The tailstock of a small rotary axis has a steel sleeve, 15.98 mm across and 45 mm long, and this part holds it so that its axis runs 35 mm above a base plate. Take the point on that axis over the middle of the plate's width as datum. The plate is 30 mm wide along the axis and 100 mm long across it, with the axis 37 mm from one end; it has M5 clearance holes 8 mm before and behind the datum, and 4.02 mm dowel holes 8 mm to either side. A handwheel of 40 mm diameter turns 29 mm behind the datum. The sleeve must come out for service, yet stay still under 150 N of thrust in use and up to 1,700 N when a pupil forces the wheel. A quill slides inside the sleeve with 0.04 mm of play, so the hold must not squeeze it tight. 2,000 a year, for dry and dusty rooms.

A set screw would dent the sleeve and jam the quill, so the whole bore closes on it. The block is slit 1.5 mm wide from the bore to the top, and two M4 screws, 12.5 mm above the axis and 17 mm apart, draw the halves together evenly. At 2 N m each screw pulls about 2.5 kN. Whether that holds against 1,700 N has to be tested, since friction alone does it.

The block is 26 mm wide, which leaves 5 mm beside the 16 mm bore: thin enough to flex and thick enough for the screws. Its 30 mm length matches the plate's width, and it stands 53 mm high.

Two M5 threads in the sole, 13.5 mm deep, lie along the axis to resist tipping. Two dowel holes keep the bore square to the plate. It is milled from 6061 bar, bored, and slit last, so that the bore is cut while the block is stiff.

The model, in build123d:

```python
"""Tail block. The sleeve's bore runs along z, and y points up."""

from build123d import *

CENTRE_H = 45
LEAD_IN = 0.5
CORE = {3: 2.5, 4: 3.3, 5: 4.2, 6: 5}
CLEARANCE = {3: 3.4, 4: 4.5, 5: 5.5}
FOOT_SCREW = 5
FOOT_TAP = 13.5
FOOT_DRILL = 17
DOWEL_D = 4
DOWEL_HOLE = 7
DOWEL_DRILL = 9
DOWEL_TIGHT = 3.98
BASE_T = 10
BLOCK_L, BLOCK_W, BLOCK_TOP, BLOCK_CHAMFER, SLIT_W = 30, 26, 18, 1, 1.5
CLAMP_SCREW = 4
CLAMP_AT = (-8.5, 8.5)
CLAMP_H = 12.5
CLAMP_CBORE = 7.5
CLAMP_CBORE_DEEP = 4.5
BLOCK_SCREWS, BLOCK_DOWELS = [(0, -8), (0, 8)], [(-8, 0), (8, 0)]  # across, along
SLEEVE_D = 16
SOLE = BASE_T - CENTRE_H  # the block's underside, from the sleeve's axis


def sole(u, z):
    """On the block's sole, looking down."""
    return Location((u, SOLE, z), (90, 0, 0))


with BuildPart() as block:
    with Locations((0, SOLE, 0)):
        Box(BLOCK_W, BLOCK_TOP - SOLE, BLOCK_L, align=(Align.CENTER, Align.MIN, Align.CENTER))
    chamfer(block.edges().filter_by(Axis.X) + block.edges().filter_by(Axis.Z).group_by(Axis.Y)[-1], BLOCK_CHAMFER)
    with Locations((0, 0, BLOCK_L / 2)):
        CounterSinkHole(SLEEVE_D / 2, SLEEVE_D / 2 + LEAD_IN, counter_sink_angle=90)
    Box(SLIT_W, 2 * BLOCK_TOP, 2 * BLOCK_L, align=(Align.CENTER, Align.MIN, Align.CENTER), mode=Mode.SUBTRACT)
    with Locations(*[Location((-BLOCK_W / 2, CLAMP_H, z), (0, -90, 0)) for z in CLAMP_AT]):
        CounterBoreHole(CLEARANCE[CLAMP_SCREW] / 2, CLAMP_CBORE / 2, CLAMP_CBORE_DEEP, BLOCK_W / 2)
        Hole(CLAMP_SCREW / 2)
    with Locations(*[sole(*at) for at in BLOCK_SCREWS]):
        CounterBoreHole(CORE[FOOT_SCREW] / 2, FOOT_SCREW / 2, FOOT_TAP, FOOT_DRILL)
    with Locations(*[sole(*at) for at in BLOCK_DOWELS]):
        CounterBoreHole(DOWEL_D / 2 - 0.1, DOWEL_TIGHT / 2, DOWEL_HOLE, DOWEL_DRILL)

result = block.part
```
